Mist from a wafer saw's cutting chamber is drawn off through a round hole of 73.2 mm in the chamber's back wall, which is 1.5 mm stainless sheet. On the dry side of that wall we need a stub to carry the extraction pipe.

The pipe has a bore of 76.4 mm. It slides over the stub, starts 5 mm behind the wall and must stay airtight without a clamp. It is plastic, weighs 0.7 kg, and its centre of gravity lies 359 mm behind the wall. Assume that nothing else holds it up.

The mist carries water and silicon dust, which should find no ledge to settle on. We need 150 a year.

The stub has to carry an overhanging pipe and pass wet dust without a step. A piece sawn from stainless 304 tube, 76.2 x 1.5 mm, carries the pipe and leaves no step at the wall; silicone fills the one at its free end. It is welded to the wall and then passivated.

Its bore is 73.2 mm, the same as the hole, so the way through the wall is smooth. Tube and wall are both 1.5 mm thick and melt evenly in the weld.

At the stub's free end the way widens to the pipe's 76.4 mm. This step of (76.4 - 73.2) / 2 = 1.6 mm faces away from the chamber, but left bare it is a ledge behind which wet dust can settle. Once the pipe is bonded on, the corner is therefore filled with silicone, wiped to a slope 10 mm long; a finger reaches it from the chamber, about 40 mm inside the hole. The way then widens by 1.6 mm over 10 mm, at about 9°, and no ledge is left.

Outside, 0.1 mm remains all round under the pipe, which suits a film of adhesive. At 40 mm long the stub enters the pipe by 35 mm. That gives π x 76.2 x 35 = 8400 mm² of bond, which also makes the joint airtight.

The pipe's weight bends the root with 6.8 N x 0.359 m = 2.4 N·m. In this tube that is 2430 / 6450 mm³ = 0.4 MPa, so a thicker wall would gain nothing.

The part in FreeCAD (millimetres):

```python
"""Duct spigot."""

import FreeCAD as App
import Part
from FreeCAD import Vector

DUCT_D = 76.2

outer = Part.makeCylinder(DUCT_D / 2, 40)
bore = Part.makeCylinder(DUCT_D / 2 - 1.5, 40)
spigot = outer.cut(bore)  # silicone fills the step at its free end once the pipe is bonded on

result = spigot
Part.show(result)
```
